The last piece of a robot arm offers tools a standard face. Every millimetre of its length adds to the load on the wrist. Datum: the wrist drive's output face, z toward the tool.

- Drive: 32 mm face, 16 mm pilot 2 mm high, six M3 threads on 24.5 mm, and a 3 mm dowel on that circle, midway between two of them and 6 mm proud.
- Around it, screw heads on a 53 mm circle stand up to z = 0.5. The fixed wrist housing, 80 mm across, ends at z = 1.
- Tool side to ISO 9409-1-50-4-M6: four M6 threads and a 6 mm dowel hole on 50 mm, a 63 h8 pilot and a 31.5 H7 recess.
- The recess must stay clear for 6 mm below the tool face.
- The wrist's brake can put 23 N m on it.
- Tools are changed often, so the threads see wear.
- Someone must be able to hold it against turning. Five a year.

Nearly every surface is round about one axis, so the flange is turned, then drilled and slotted on the mill. 7075 gives the M6 threads strength for frequent tool changes.

The length follows from the recess: a 3 mm web, 3 mm of M3 heads and 6 mm kept clear make 12 mm. The heads lie within 30 mm, inside the 31.5 mm recess. Six M3 screws hold 6 × 3.2 kN × 0.15 × 0.01225 m = 35 N m by friction, against 23.

Only a 36 mm boss touches the drive. The rest of the back is 2 mm higher, which clears the screw heads by 1.5 mm and the housing by 1 mm. The M6 threads run through the remaining 10 mm.

The pilot bore centres the flange. The dowel must not do so a second time, so it lies in a radial slot and only sets the angle. A 3.5 mm hole in the 80 mm rim takes a pin spanner.

The part in build123d (millimetres):

```python
"""Tool flange. The origin is the wrist's centre: the drive's output face lies at z = 72, and z points toward the tool."""

import math
from collections import namedtuple
from functools import cache
from types import SimpleNamespace
from build123d import *

PITCH = {2.5: 0.45, 3: 0.5, 4: 0.7, 5: 0.8, 6: 1, 8: 1.25}  # ISO coarse threads
CLEAR = {2.5: 2.9, 3: 3.4, 4: 4.5, 5: 5.5, 6: 6.6, 8: 9}  # ISO 273 clearance holes
FIT = 0.04  # play of a pilot, taken off the shaft
EASE = 0.4  # lead-in chamfer
ARM_AMPS = 40
FLANGE = 84
SEAM = 1
HEAD_ROOM = 2  # beside an output flange, over the cartridge's screw heads
ISO_PCD, ISO_RECESS, ISO_DOWEL, ISO_PILOT, ISO_PILOT_H, ISO_RECESS_DEEP = 50, 31.5, 6, 63, 3, 9  # ISO 9409-1-50-4-M6; 6 of the recess stay clear over the screw heads
TOOL_FLANGE_D, TOOL_FLANGE_T = 80, 12
LARGE = SimpleNamespace(
    name="Large", od=85, pcd=75, bolt=3, bolts=12, ties=4, flange=5, shield=3, seat=9, seat_bore=64, proud=25, web=8, register=68,
    kind="flat component set 25", ratio=160, teeth=63.5, spline=7, gear=17, boss=40, boss_t=4, boss_pilot=20, boss_pcd=30, screw=5, screws=9, generator=19,
    cross=(40, 65, 10), clamp=3, cover=7.5, head=50, head_t=10, seal=(50, 58, 4), input_seal=(20, 32, 4), tube_seal=(12, 16, 3), pilot=24, link_pcd=38, dowel=4,
    stator=(50, 35, 14, 22), rotor=(26, 33.8), can=56, front="6804", rear="6803", bore=13, tube=(12, 9),
    brake=(52, 13.5), brake_bore=16, brake_pcd=44, brake_lead=150, ring_bore=15, disc=26, board=60, lead=2.7, lead_r=21.4, lead_pitch=5,
    plug=(20, 8, 13), lock=(16, 1), harness=8,  # the joint's socket and plug: their diameter and the height of each; the thread that locks them; the link's cable
    lengths=dict(tie=45, bolt=55, gear=16, link=14, brake=25, dowel=24, link_dowel=12),
    rated=47, peak=123, motor_nm=0.42, brake_nm=0.6, amps=ARM_AMPS, grams=dict(stator=113, rotor=49, spline=120, cup=45, generator=65, outer=93, inner=67, brake=125, disc=12, socket=7, plug=12))
SMALL = SimpleNamespace(
    name="Small", od=60, pcd=53, bolt=3, bolts=8, ties=2, flange=4, shield=2, seat=8, seat_bore=47, proud=24, web=7, register=47,
    kind="flat component set 17", ratio=120, teeth=43.2, spline=5, gear=12.5, boss=28, boss_t=3, boss_pilot=12, boss_pcd=18.5, screw=3, screws=6, generator=14,
    cross=(25, 41, 8), clamp=2.5, cover=6.5, head=32, head_t=9, seal=(32, 42, 4), input_seal=(15, 24, 3), tube_seal=(8, 12, 3), pilot=16, link_pcd=24.5, dowel=3,
    stator=(40, 25.5, 12, 19), rotor=(17, 24.7), can=45, front="6802", rear="6801", bore=9, tube=(8, 6),
    brake=(41, 8.5), brake_bore=11.5, brake_pcd=34, brake_lead=60, ring_bore=11, disc=22, board=45, lead=1.7, lead_r=14.4, lead_pitch=4,
    plug=(14, 6, 9), lock=(10, 0.75), harness=4.5,
    lengths=dict(tie=35, bolt=45, gear=12, link=12, brake=20, dowel=20, link_dowel=10),
    rated=12, peak=19, motor_nm=0.15, brake_nm=0.15, amps=8, grams=dict(stator=80, rotor=32, spline=42, cup=18, generator=30, outer=29, inner=21, brake=65, disc=6, socket=3, plug=5))
HEAVY = SimpleNamespace(**vars(LARGE) | dict(
    name="Heavy", bolt=4, flange=6, seat=10, seat_bore=67, kind="high-torque cup component set 25", spline=10, gear=32, cover=6.5,
    stator=(60, 43, 20, 29), rotor=(33, 41.8), can=66, brake=(52, 24),
    lengths=LARGE.lengths | dict(tie=60, bolt=70, brake=35, dowel=28),
    rated=100, peak=150, motor_nm=0.9, brake_nm=0.8, grams=dict(stator=215, rotor=80, spline=185, cup=84, generator=126, brake=250, disc=12)))
BEARINGS = {"6801": (12, 21, 5), "6802": (15, 24, 5), "6803": (17, 26, 5), "6804": (20, 32, 7), "6004": (20, 42, 12)}
REGISTER_H = 2
REGISTER_GAP = 0.2
BOARD_T = 1.6
BOARD_LIFT = 4
RING_T = 2.5
DISC_GAP = 2
for d in (HEAVY, LARGE, SMALL):
    d.spline_z = d.flange + d.shield
    d.rim_z = d.spline_z + REGISTER_H - REGISTER_GAP  # where the circular spline lies on the shield
    d.front_z = d.spline_z - REGISTER_GAP - d.input_seal[2] - EASE - BEARINGS[d.front][2]
    d.nose_z = d.spline_z + d.spline
    d.boss_z = d.spline_z + d.gear
    d.cross_z = d.boss_z + d.clamp
    d.clamp_d = d.cross[0] + 6
    d.cover_z = d.cross_z + d.cross[2]
    d.seal_z = d.cover_z + d.cover
    d.face_z = d.cover_z + d.head_t
    d.stack_z = -1 - (d.stator[3] + d.stator[2]) / 2  # the stack's rear face
    d.floor_z = -2 - d.stator[3]
    d.back_z = d.floor_z - BEARINGS[d.rear][2] - 1
    d.brake_z = d.back_z - d.brake[1]
    d.board_z = d.brake_z - BOARD_LIFT
    d.shaft_z = d.board_z + DISC_GAP
    d.tube_z = d.board_z - BOARD_T - 1 - RING_T
Neck = namedtuple("Neck", "root r seam face drive clock", defaults=(0,))
WRIST = SimpleNamespace(r=57, roll=Neck(47, 40, FLANGE - TOOL_FLANGE_T + HEAD_ROOM - SEAM, FLANGE - TOOL_FLANGE_T, SMALL), bend=Neck(53, 40, 92, 92 + SMALL.proud, SMALL), port=None,
                        vents=((40, 220), (-50, 130)))
Z = Vector(0, 0, 1)
UP, DOWN = (Align.CENTER, Align.CENTER, Align.MIN), (Align.CENTER, Align.CENTER, Align.MAX)
sin = lambda a: math.sin(math.radians(a))
cos = lambda a: math.cos(math.radians(a))
Holes = namedtuple("Holes", "spots way d depth kind mouth", defaults=("through", 0))  # kind: through, blind, flat, ream, blind ream, tap, blind tap, sunk tap; mouth: a lead-in chamfer


def circle_of(pcd, count, z, start=0):
    """Points evenly spaced on a bolt circle."""
    return [(pcd / 2 * cos(start + 360 * k / count), pcd / 2 * sin(start + 360 * k / count), z) for k in range(count)]


def facing(point, way):
    """A place at the point, with its z along the way."""
    return Plane(point, z_dir=way).location


def drill(patterns):
    """Sinks the hole patterns into the part that is being built. A blind thread has its core hole two pitches deeper."""
    for holes in patterns:
        with Locations(*[facing(spot, holes.way) for spot in holes.spots]):
            Cylinder(holes.d / 2, holes.depth, align=UP, mode=Mode.SUBTRACT)
            if holes.kind == "blind tap":
                Cylinder((holes.d - PITCH[holes.d]) / 2, holes.depth + 2 * PITCH[holes.d], align=UP, mode=Mode.SUBTRACT)
            if holes.kind == "sunk tap":
                Cone(1.12 * holes.d, holes.d / 2, 0.62 * holes.d, align=UP, mode=Mode.SUBTRACT)
                Cylinder(1.12 * holes.d, 1, align=DOWN, mode=Mode.SUBTRACT)
            if holes.mouth:
                Cone(holes.d / 2 + holes.mouth, holes.d / 2, holes.mouth, align=UP, mode=Mode.SUBTRACT)


def eased(outline):
    """The outline's points, with a chamfer at each that has a third number."""
    points = []
    for before, (r, z, *size), after in zip(outline[-1:] + outline, outline, outline[1:] + outline[:1]):
        for other in (before, after) if size else ():
            step = size[0] / math.dist(other[:2], (r, z))
            points.append((r + (other[0] - r) * step, z + (other[1] - z) * step))
        if not size:
            points.append((r, z))
    return points


def half_section(outline, plane=Plane.XZ):
    """A sketch to revolve, from points (radius, height, chamfer)."""
    with BuildSketch(plane) as sketch:
        with BuildLine():
            Polyline(*eased(outline), close=True)
        make_face()
    return sketch.sketch


def spun(point, angle):
    return point[0] * cos(angle) - point[1] * sin(angle), point[0] * sin(angle) + point[1] * cos(angle)


def link_spots(d, z):
    return circle_of(d.link_pcd, d.screws, z, 180 + 180 / d.screws)


def link_dowel(d, z):
    return (-d.link_pcd / 2, 0, z)


TOOL_FACE, TOOL_WEB = WRIST.roll.face, TOOL_FLANGE_T - ISO_RECESS_DEEP
TOOL_FLANGE = ([(ISO_RECESS / 2, FLANGE, EASE), ((ISO_PILOT - FIT) / 2, FLANGE, EASE), ((ISO_PILOT - FIT) / 2, FLANGE - ISO_PILOT_H), (TOOL_FLANGE_D / 2, FLANGE - ISO_PILOT_H, EASE),
                (TOOL_FLANGE_D / 2, TOOL_FACE + HEAD_ROOM, EASE), (SMALL.head / 2 + 2, TOOL_FACE + HEAD_ROOM),
                (SMALL.head / 2 + 2, TOOL_FACE, EASE), (SMALL.pilot / 2, TOOL_FACE, EASE), (SMALL.pilot / 2, FLANGE - ISO_RECESS_DEEP), (ISO_RECESS / 2, FLANGE - ISO_RECESS_DEEP)],
               [Holes(circle_of(ISO_PCD, 4, FLANGE, 45), -Z, 6, TOOL_FLANGE_T - HEAD_ROOM, "tap"), Holes([(0, ISO_PCD / 2, FLANGE)], -Z, ISO_DOWEL, TOOL_FLANGE_T - HEAD_ROOM, "ream"),
                Holes(link_spots(SMALL, TOOL_FACE), Z, CLEAR[3], TOOL_WEB)])
DOWEL_SLOT_W, DOWEL_SLOT_RUN = SMALL.dowel + FIT, 1  # the pilot centres the flange; the output's dowel only clocks it, in a radial slot
RIM_HOLE_ANGLE = 80  # for a pin spanner in the flange's rim
RIM_HOLES = [Holes([(*spun((TOOL_FLANGE_D / 2, 0), RIM_HOLE_ANGLE), (TOOL_FACE + HEAD_ROOM + FLANGE - ISO_PILOT_H) / 2)], -Vector(spun((1, 0), RIM_HOLE_ANGLE)), 3.5, 5)]


@cache
def make_tool_flange():
    with BuildPart() as flange:
        revolve(half_section(TOOL_FLANGE[0]), axis=Axis.Z)
        drill(TOOL_FLANGE[1] + RIM_HOLES)
        with BuildSketch(Plane.XY.offset(TOOL_FACE)):
            with Locations(link_dowel(SMALL, 0)):
                SlotCenterToCenter(DOWEL_SLOT_RUN, DOWEL_SLOT_W)
        extrude(amount=TOOL_WEB, mode=Mode.SUBTRACT)
    return flange.part


result = make_tool_flange()
```
